The sheet-metal nose of a floor robot is held at each rear corner by one M6 button screw, driven from the side, and we need the piece that the screw goes into. It stands on the edge of a 4 mm steel floor plate, which has a notch there, 24 mm wide and 4 mm deep. Take the plate's underside as zero: the screw's axis is 30 mm up, on the notch's centreline. The nose is 2 mm sheet, and its inner face lies 2 mm outside the plate's edge. A lid passes 56 mm up.

The nose comes off for repairs, so the thread is used again and again. Allow for someone pulling outward on it with 300 N. 400 a year.

This is a small upright tab with one thread, so I cut it from plate by laser, tap it and weld it on. The plate is S355, 6 mm thick. The notch is 4 mm deep and the nose lies 2 mm outside the edge, so a 6 mm tab set to the bottom of the notch brings its outer face exactly against the nose. The notch locates the tab for welding without a fixture. A tab of the notch's full 24 mm leaves no play between two laser cuts, and one slightly over size won't go in, so I make it 23.8 mm wide.

Six millimetres also gives the M6 screw six full turns of thread. A 300 N pull at 30 mm bends the foot with 9 Nm, and 9,000 / (23.8 x 6² / 6) = 63 MPa, far below yield.

The tab is 42 mm tall, which leaves 12 mm above the screw's axis and 14 mm under the lid. Its two top corners are rounded to 4 mm. The blanks are tumbled to take off the burr, and the thread is masked when the chassis is powder coated.

The part in CadQuery (millimetres):

```python
"""Band lug, drawn lying flat: X runs up the tab from the floor plate's underside, Y along the plate's edge from the notch's centreline, and Z through the thickness from its middle."""

import cadquery as cq

CLEAR = 35
BAND_SCREW = (505, 65)
THICK = 6

length = 42
width = 23.8                                                 # 0.2 of play in the floor plate's notch
thickness = THICK
hole_at = BAND_SCREW[1] - CLEAR
thread = 6

result = (
    cq.Workplane("XY")
    .box(length, width, thickness, centered=(False, True, True))
    .edges("|Z and >X")
    .fillet(4)
    .cut(cq.Workplane("XY").center(hole_at, 0).circle(thread / 2).extrude(thickness, both=True))
)
```
